A robot's track belt runs over toothed wheels. Each wheel is built up from a hub disc, a flange ring and this part, which meets the belt.

What it has to fit:
- Belt: T10, 50 mm wide, 320 mm to a turn. Its middle 24 mm has no teeth but a guide rib, 6 wide and 4 high with its flanks at 40 degrees to each other, which must run free and keep the belt centred.
- Outer face: the hub disc, with a 76 mm spigot 4 mm deep and eight M4 screws on an 84 mm circle.
- Inner face: the flange ring, with four M4 screws on the same circle.
- A fixed bearing housing, 40 mm across, stands inside the wheel.
- Peak torque 18 N m.
- Water and grit.

We need 800 a year.

A turn of 320 mm at 10 mm pitch means 32 teeth. T10 pulley stock in 6061 already has them, so no teeth are cut here: the stock is sawn, faced, bored and grooved.

At 52 mm the rim gives the belt 1 mm on each side between the flanges. The 76 mm bore runs right through; it centres the hub disc and leaves the inside open for the housing. In the middle a groove, 7 mm wide at its mouth and 4.5 deep, gives the rib half a millimetre all round.

The M4 threads are 10 mm deep. Their drilled ends stop about 13 mm in, well before the groove starts at 22.5, where the metal over them would be thinnest. Under peak torque each of the eight outer screws has to hold 18 / 0.042 / 8 = 54 N, which clamping friction does easily.

The model, in CadQuery:

```python
"""Wheel rim."""

import math
import cadquery as cq

DOWN = (0, 0, -1)
G14, G14_PITCH = 13.16, 1.337  # ISO 228 G1/4
PITCH = {3: 0.5, 4: 0.7, 5: 0.8, 6: 1, 8: 1.25, 10: 1, G14: G14_PITCH}  # M10 is fine
TAP_DRILL = {3: 2.5, 4: 3.3, 5: 4.2, 6: 5, 8: 6.8, 10: 9, G14: 11.8}
LEAD_IN = 0.5
WHEEL_TEETH = 32
WHEEL_GROOVE = (1.95, 3.1, 2.6)
GUIDE_RIB = (6, 4)
RIB_ANGLE = 40
RIB_PLAY = 0.5
RIM_D = 100
RIM_BORE = 76
RIM_W = 52
WHEEL_PCD = 84
WHEEL_SCREWS = 8


def turned(points):
    """A solid of revolution about Z from corners given as radius and z."""
    return cq.Workplane("XZ").polyline(points).close().revolve(360, (0, 0), (0, 1))


def tapped(places, size, depth):
    """Blind threads, drilled three pitches deeper."""
    core, deep = TAP_DRILL[size] / 2, depth + 3 * PITCH[size]
    thread = turned([(0, 0), (size / 2, 0), (size / 2, -depth), (core, -depth), (core, -deep), (0, -deep - core / math.tan(math.radians(59)))])
    return places.eachpoint(thread.val(), useLocalCoordinates=True)


def rim_teeth():
    """The pulley's outline, groove by groove."""
    floor, mouth, depth = WHEEL_GROOVE
    radius = RIM_D / 2
    groove = [(math.sqrt(radius ** 2 - mouth ** 2), -mouth), (radius - depth, -floor), (radius - depth, floor), (math.sqrt(radius ** 2 - mouth ** 2), mouth)]
    points = []
    for k in range(WHEEL_TEETH):
        angle = math.radians((k + 0.5) * 360 / WHEEL_TEETH)
        c, s = math.cos(angle), math.sin(angle)
        points += [(x * c - y * s, x * s + y * c) for x, y in groove]
    return points


def rib_groove(diameter, middle):
    """The corners of the groove that takes the belt's rib, as radius and z."""
    mouth, depth = GUIDE_RIB[0] / 2 + RIB_PLAY, GUIDE_RIB[1] + RIB_PLAY
    floor = mouth - depth * math.tan(math.radians(RIB_ANGLE / 2))
    return [(diameter / 2, middle - mouth), (diameter / 2 - depth, middle - floor), (diameter / 2 - depth, middle + floor), (diameter / 2, middle + mouth)]


bore = turned([(0, 0), (RIM_BORE / 2, 0), (RIM_BORE / 2, RIM_W - LEAD_IN), (RIM_BORE / 2 + LEAD_IN, RIM_W), (0, RIM_W)])
top_screws = cq.Workplane("XY", origin=(0, 0, RIM_W)).polarArray(WHEEL_PCD / 2, 0, 360, WHEEL_SCREWS)
bottom_screws = cq.Workplane(cq.Plane((0, 0, 0), (1, 0, 0), DOWN)).polarArray(WHEEL_PCD / 2, 0, 360, WHEEL_SCREWS // 2)

rim = (
    cq.Workplane("XY")
    .polyline(rim_teeth())
    .close()
    .extrude(RIM_W)
    .cut(bore)
    .cut(turned(rib_groove(RIM_D, RIM_W / 2) + [(RIM_D, RIM_W / 2)]))
    .cut(tapped(top_screws, 4, 10))
    .cut(tapped(bottom_screws, 4, 10))
)

result = rim
```
